Two of these work side by side in an air slide, so 2,000 a year. Each runs 100 mm in a 12 mm H8 bore at up to 200 mm/s, on dry air of at most 0.7 MPa.

The rod is 5.95 mm in diameter and ends in an M4 stud 8 mm long; its shoulder is the datum. When the slide is retracted, the end cap's face lies 25.8 mm behind that shoulder. Air enters from the side, 4.8 mm in front of the cap, and must get behind the piston.

The seal is a double-acting lip seal, 12 x 7.5 x 2 mm. One piston of each pair also carries a ring magnet, 11 x 7 x 2.5 mm, at its rear for the position switches. We want one part number for both.

At 0.7 MPa the piston carries only 79 N, so length and guidance matter more than strength. I turn it from 6061-T6, which is light and not magnetic.

The body is 11.88 mm in diameter and 20 mm long, so it stays straight with 0.12 mm of clearance. A waist 11 mm in diameter and 6 mm long holds grease for the stroke.

The seal groove is 2.2 mm wide on a 7.5 mm floor, centred 5 mm from the rear face. It lies behind the M4 thread, which enters 9.2 mm from the front, so the thread does not weaken the groove's thin core.

A rear spigot, 6.85 x 3 mm, centres the glued magnet. Every piston gets the spigot, so one part serves both bores. With it the piston is 23 mm long and ends 2.8 mm short of the cap, which leaves the air a way in.

The part in FreeCAD (millimetres):

```python
"""Piston. z = 0 is the rear face of its body, and the spigot lies below it; the rod's shoulder, the datum, seats on the front face at z = 20."""

import FreeCAD as App
import Part
from FreeCAD import Vector

PITCH = {2: 0.4, 2.5: 0.45, 3: 0.5, 4: 0.7, 5: 0.8, 8: 1.0}  # ISO 261; M8 is the fine thread
POINT = 0.3  # a drill's point, in diameters
LEAD_IN = 0.3
SEAL_ROOT_D = 7.5
SEAL_GROOVE_W = 2.2
MOUTH = 13
STUD_L = 8
PISTON_D, PISTON_L, PISTON_SEAL = 11.88, 20, 5
PISTON_WAIST_D, PISTON_WAIST = 11, (9, 15)
SPIGOT_D, SPIGOT_L = 6.85, 3
PISTON_THREAD = (4, STUD_L + 1.2)


def barrel(d, start, end, to_d=None):
    """A cylinder, or with to_d a cone, from start to end along z."""
    if to_d is None:
        return Part.makeCylinder(d / 2, end - start, Vector(0, 0, start))
    return Part.makeCone(d / 2, to_d / 2, end - start, Vector(0, 0, start))


def tap(part, d, depth, top):
    """Cuts a tapped hole down from top; depth: of the full size."""
    # Diameter and depth of the drill that goes first.
    pilot_d, pilot_depth = d - PITCH[d], depth + 1.6 * PITCH[d]
    floor = top - pilot_depth
    part = part.cut(barrel(d, top - depth, top))
    part = part.cut(barrel(pilot_d, floor, top))
    return part.cut(barrel(0, floor - POINT * pilot_d, floor, to_d=pilot_d))


def neck(part, d, start, end):
    """A groove turned down to d."""
    return part.cut(barrel(2 * MOUTH, start, end).cut(barrel(d, start, end)))


def rims(part, d, *heights):
    """The round edges of that diameter at those heights."""
    return [e for e in part.Edges if isinstance(e.Curve, Part.Circle) and abs(e.Curve.Radius - d / 2) < 1e-3 and any(abs(e.Curve.Center.z - z) < 1e-3 for z in heights)]


piston = barrel(PISTON_D, 0, PISTON_L)
piston = piston.fuse(barrel(SPIGOT_D, -SPIGOT_L, 0)).removeSplitter()
piston = piston.makeChamfer(LEAD_IN, rims(piston, PISTON_D, 0, PISTON_L) + rims(piston, SPIGOT_D, -SPIGOT_L))
piston = neck(piston, SEAL_ROOT_D, PISTON_SEAL - SEAL_GROOVE_W / 2, PISTON_SEAL + SEAL_GROOVE_W / 2)
piston = neck(piston, PISTON_WAIST_D, *PISTON_WAIST)  # holds grease
piston = tap(piston, *PISTON_THREAD, PISTON_L)

result = piston.removeSplitter()
Part.show(result)
```
